A small drive in a robot's forearm tilts the wrist through a bronze link. This part sits on the drive's output and moves the link.

Distances are from the output face. The output has a 10 mm pilot, 2 mm high, four M2.5 screws on a 20 mm circle and a 2.5 mm dowel on the same circle. The link is 4 mm thick, with a 6 mm hole, and runs between 5.75 and 9.75 mm from the face. The forearm's side plate follows at 10 mm; it has a 41 mm hole on the drive's axis and covers the link beyond it. The wrist's own lever is 15 mm long, and the hand must turn exactly as the drive does, 45 degrees each way from the position where link and lever are square. The link sweeps across the front of the output.

Torque is 6 N m rated and 19 N m peak. The pocket round the output is 43 mm in diameter. Make 100 a year.

For the hand to follow the drive exactly, crank and lever must be equal, so the pin stands 15 mm from the axis. At 45 degrees the effective lever is only 10.6 mm, and peak torque puts 19/0.0106 = 1.8 kN on the pin.

I mill plate and pin from one piece of 7075. The plate is 5.5 mm thick, which leaves 0.25 mm to the link. The pin is 5.95 mm in diameter and 4 mm long. With the load 2.25 mm from its root it bends to about 195 MPa, less than half this alloy's yield strength. Beyond its hole, the forearm's side plate keeps the link on, so the pin needs no clip.

The four screw heads are sunk 2.5 mm, flush with the face, because the link passes over them. A 14 mm radius round the output and 4.5 mm round the pin keep the crank inside its pocket.

The part in CadQuery (millimetres):

```python
"""Wrist crank."""

import math
import cadquery as cq

WRIST_CRANK = 15
LEAD_IN = 0.5
PILOT = 10
BOLTS = (20, 2.5, 4)  # output: circle, thread, count
DOWEL = 2.5
GIMBAL_HALF = 22.5
WRIST_FACE = 17
WRIST_PIN = 6
CLEARANCE = {2.5: 2.9}  # ISO 273
COUNTERBORE = {2.5: 5}
HUB_R = 14
END_R = 4.5
SEAT = 3  # height of the heads above the output face

thick = GIMBAL_HALF - WRIST_FACE
circle, d, count = BOLTS

# The straight sides touch both round ends where their normal is (-c, +-s)
c = (HUB_R - END_R) / WRIST_CRANK
s = math.sqrt(1 - c**2)

crank = (
    cq.Workplane("XY")
    .moveTo(-HUB_R * c, -HUB_R * s)
    .threePointArc((HUB_R, 0), (-HUB_R * c, HUB_R * s))
    .lineTo(-WRIST_CRANK - END_R * c, END_R * s)
    .threePointArc((-WRIST_CRANK - END_R, 0), (-WRIST_CRANK - END_R * c, -END_R * s))
    .close()
    .extrude(thick)
)

top = cq.Workplane("XY", origin=(0, 0, thick))

# Pilot bore, with a lead-in at the output face
crank = (
    crank.copyWorkplane(top)
    .pushPoints([(0, 0)])
    .hole(PILOT)
    .edges(cq.selectors.NearestToPointSelector((0, 0, 0)))
    .chamfer(LEAD_IN)
)

# Screw holes and the dowel's
crank = (
    crank.copyWorkplane(top)
    .polarArray(circle / 2, 180 / count, 360, count)
    .cboreHole(CLEARANCE[d], COUNTERBORE[d], thick - SEAT)
    .copyWorkplane(top)
    .pushPoints([(circle / 2, 0)])
    .hole(DOWEL + 0.1)
)

pin = (
    cq.Workplane("XY", origin=(-WRIST_CRANK, 0, thick))
    .circle((WRIST_PIN - 0.05) / 2)
    .extrude(4)
)

result = crank.union(pin)
```
